Please design the upright of a floor pedestal for a welding robot. The robot weighs about 225 kg with its equipment.

Heights are from the floor. A sole plate, 450 mm square, ends at 15 mm. A top plate, 360 mm square, begins at 526 mm. The upright is welded between them, on their common axis, with a stiffening fin on the middle of each of its four sides. The holes for the robot's screws and dowels go through the top plate, and the nearest hole's edge is 134 mm from the axis, measured square to the plate's sides. Keep the upright inside that.

When the robot brakes hard it tips the pedestal with 1.5 kN m. Its torch may be 1.8 m away, and the upright may add no more than 0.3 mm of movement there. 80 a year.

Strength is no issue here; the torch's movement decides. The upright is S235 box section, 200 x 200 x 8 mm, sawn square to 511 mm.

Its second moment of area is about 3.8 x 10^7 mm4. Under 1.5 kN m the top tilts by M L / (E I), about 0.0001 rad, which moves the torch 0.17 mm at 1.8 m, without counting the fins. A 120 mm section with the same wall would be five times softer and miss the 0.3 mm. The stress is only 4 MPa.

At 100 mm from axis to face, the section keeps 34 mm clear of the robot's holes, so these can be drilled and tapped right through the top plate after welding. The flat sides also give the fins a plain surface to be welded on; a round tube would not.

Two square saw cuts are all the work, and the part is painted with its weldment.

The part in CadQuery (millimetres):

```python
"""Column."""

import cadquery as cq

PEDESTAL_H = 548
PEDESTAL_SOLE = (450, 15)
COLUMN = (200, 8)
PEDESTAL_TOP = (360, 22)


def tube(w, h, wall, length):
    """A box section along x with its middle on the origin."""
    bore = cq.Workplane("XY").box(length, w - 2 * wall, h - 2 * wall).edges("|X").fillet(1)
    return cq.Workplane("XY").box(length, w, h).edges("|X").fillet(wall + 1).cut(bore)


result = tube(COLUMN[0], COLUMN[0], COLUMN[1], PEDESTAL_H - PEDESTAL_SOLE[1] - PEDESTAL_TOP[1])
```
